- Closes a hollow mast, hangs the lift chain's upper sprocket, and serves as a lifting point.
- Datum: x rearward from the drive axle, y from the mast's middle (mm). The mast covers x −53 to 152, y ±95.
- Lugs inside the mast, under the cap from |y| = 67 outward, have M8 threads at (−28, ±79) and (34, ±79).
- Two M8 chain screws at (38, ±55) pull down with 3.2 kN each if the lift jams.
- An M12 lifting eye at (−33, 0) carries 240 kg. It screws into an M12 weld nut, 19 across flats and 10 high, welded on under the cap. A push-in plug shuts the hole when no eye is fitted.
- Above: a beacon, three M5 on a 60 circle about (40, 0), first at 60°; its cable at (40, −14) has a 12.5 grommet.
- Below: a buffer with M8 stud at (110, 0), a cover's M5 screw at (141, 0), and a limit switch's bracket, welded on at (72, −46).
- Indoors. 300 a year.

Slinging the machine sets the thickness. The eye pulls up with 2,354 N midway between screws 158 mm apart, which is 93 N·m. If a strip 60 mm wide carries it, less the eye's hole, 8 mm plate sees about 190 MPa. S235 holds that; 6 mm would see over 330 MPa and bend. The reserve is small, so a proof lift has to confirm it.

The chain is easier. Its screws pull only 12 mm inside the lugs, and 3.2 kN there makes 38 N·m.

A flat laser-cut plate is enough, since nearly every neighbour is met by a hole. It has the mast's own outline with 8 mm corners, so nothing overhangs. The buffer and beacon screw into threads in the plate, as nobody can reach a nut once the mast is closed. The other screws have clearance holes, and the eye's is 13.5 mm, since its nut is welded on below before the mast is closed.

The part in build123d (millimetres):

```python
"""Mast cap. To lift the machine, the hood comes off and a third eye takes the plug's place: 240 kg hang here, and 115 on each eye of the deck."""

import math
from build123d import *

SIDES = (-1, 1)
CUT = Mode.SUBTRACT
CLEAR = {3: 3.4, 4: 4.5, 5: 5.5, 6: 6.6, 8: 9, 10: 11, 12: 13.5}


def sin(angle):
    return math.sin(math.radians(angle))


def cos(angle):
    return math.cos(math.radians(angle))


def polar(radius, angle, centre=(0, 0)):
    return centre[0] + radius * cos(angle), centre[1] + radius * sin(angle)


def grid(xs, ys):
    return [(x, y) for x in xs for y in ys]


EYELET_D = 12.5
MAST_X = (-53, 152)
MAST_HALF = 95
MAST_T = 4
CAP_T = 8
MAST_EYE = (-33, 0)  # takes the third lifting eye
CAP_SCREWS = grid((-28, 34), (-79, 79))
JACK_Y = 55
TRACK_X = 110
CHAIN_X = 38
STRIP_SCREW = 141
BEACON_X = 40
BEACON_PCD = 60
BEACON_WAY = (BEACON_X, -14)


def rect(x0, x1, y0, y1, r=0, mode=Mode.ADD):
    with Locations(((x0 + x1) / 2, (y0 + y1) / 2)):
        RectangleRounded(abs(x1 - x0), abs(y1 - y0), r, mode=mode) if r else Rectangle(abs(x1 - x0), abs(y1 - y0), mode=mode)


def discs(d, *points, mode=Mode.ADD):
    with Locations(*points):
        Circle(d / 2, mode=mode)


def holes(d, *points):
    discs(d, *points, mode=CUT)


def circle_of(count, pcd, centre=(0, 0), first=0):
    return [polar(pcd / 2, first + k * 360 / count, centre) for k in range(count)]


with BuildPart() as cap:
    with BuildSketch():
        rect(*MAST_X, -MAST_HALF, MAST_HALF, 2 * MAST_T)
        holes(CLEAR[8], *CAP_SCREWS, *((CHAIN_X, s * JACK_Y) for s in SIDES))
        holes(8, (TRACK_X, 0))
        holes(5, *circle_of(3, BEACON_PCD, (BEACON_X, 0), 60))
        holes(CLEAR[5], (STRIP_SCREW, 0))
        holes(EYELET_D, BEACON_WAY)
        holes(CLEAR[12], MAST_EYE)
    extrude(amount=CAP_T)

result = cap.part
```
